A centrifuge's motor stands up through a collar in the floor of the rotor's bowl, with cooling air rising between them; this part sits on the motor's head, keeps spilled samples out of that gap and cushions the motor when it sways. Measured from the motor's top face, the motor is 57 mm across with a 25 mm boss 2 mm high round its shaft, the collar ends 12 mm lower, 70 mm inside and 76 mm outside, the rotor's hub turns 7 mm above, and at the motor's top and below the rotor keeps outside a 100 mm circle. Passing 400 rpm with a tube missing, the drive is shaken by 0.024 kg × 0.065 m × (42 rad/s)² = 2.75 N, amplified by resonance, and must be stopped after about 3.5 mm; 3,000 a year, wiped with 70% ethanol.

One piece of rubber can be roof, seal and buffer at once. EPDM stands water, ethanol and the motor's warmth, and compression moulding forms the undivided shape.

The boot's bore is moulded 5% small, 54.15 mm for the 57 mm motor. Stretched on, it holds without fasteners. An eye only 5% small, 23.75 mm, would not seal round the 25 mm boss: the sleeve pulls the roof out with it and opens the eye by at least the same 5%, to 23.75 × 57 / 54.15 = 25 mm, which leaves no grip. The eye is therefore moulded at 20 mm; the stretched roof opens it by about 15%, to 23 mm, and it still grips the 25 mm boss.

Its sleeve is 3 mm thick and reaches 8 mm below the collar's top, so rubber meets the collar when the motor sways. The free travel is 35 − 28.5 − 3 = 3.5 mm.

A sloping brim, 90 mm across, overhangs the collar's outside by 7 mm all round. Liquid therefore drips back into the bowl. The brim's edge stays 4 mm above the collar's top, so air still passes underneath, and it keeps within the rotor's 100 mm circle.

The model, in CadQuery:

```python
"""Motor boot. Drawn free and stretched over the motor: its brim sheds liquid outside the bowl's collar and lets the air pass under it; its sleeve buffers a swaying drive. z counts up from the bench; the motor's top face lies at z = 130."""

import cadquery as cq

BOTTOM = 22
SHEET = 2
MOUNT_H = 20
PLATE_Z = BOTTOM + MOUNT_H
PILLAR_H = 30
MOTOR_D, MOTOR_L, MOTOR_Z, MOTOR_BOSS = 57, 56, PLATE_Z + SHEET + PILLAR_H, 25
MOTOR_TOP, BOOT_R, BOOT_BRIM, BOOT_WALL, BOOT_FREE = MOTOR_Z + MOTOR_L, 45, 122, 2, 0.95
EYE_FREE = 0.8  # smaller than the bore's share, as the stretched roof opens the eye too
COLLAR_TOP = 118


def turned(*profile, rounds=()):
    """A solid of revolution from (radius, z) corners; rounds lists (corner number, radius)."""
    section = cq.Sketch().polygon([*profile, profile[0]])
    for k, radius in rounds:
        corner = cq.selectors.NearestToPointSelector((*profile[k], 0))
        section = section.reset().vertices(corner).fillet(radius)
    return cq.Workplane("XZ").placeSketch(section.reset()).revolve(360, (0, 0, 0), (0, 1, 0))


eye, bore, low = EYE_FREE * MOTOR_BOSS / 2, BOOT_FREE * MOTOR_D / 2, COLLAR_TOP - 8
r = bore + 3

result = turned((eye, MOTOR_TOP), (bore, MOTOR_TOP), (bore, low), (r, low), (r, MOTOR_TOP - 0.5), (BOOT_R, BOOT_BRIM), (BOOT_R, BOOT_BRIM + BOOT_WALL),
                (r, MOTOR_TOP + BOOT_WALL), (eye, MOTOR_TOP + BOOT_WALL), rounds=[(1, 2.7), (4, 0.8), (7, 5)])
```
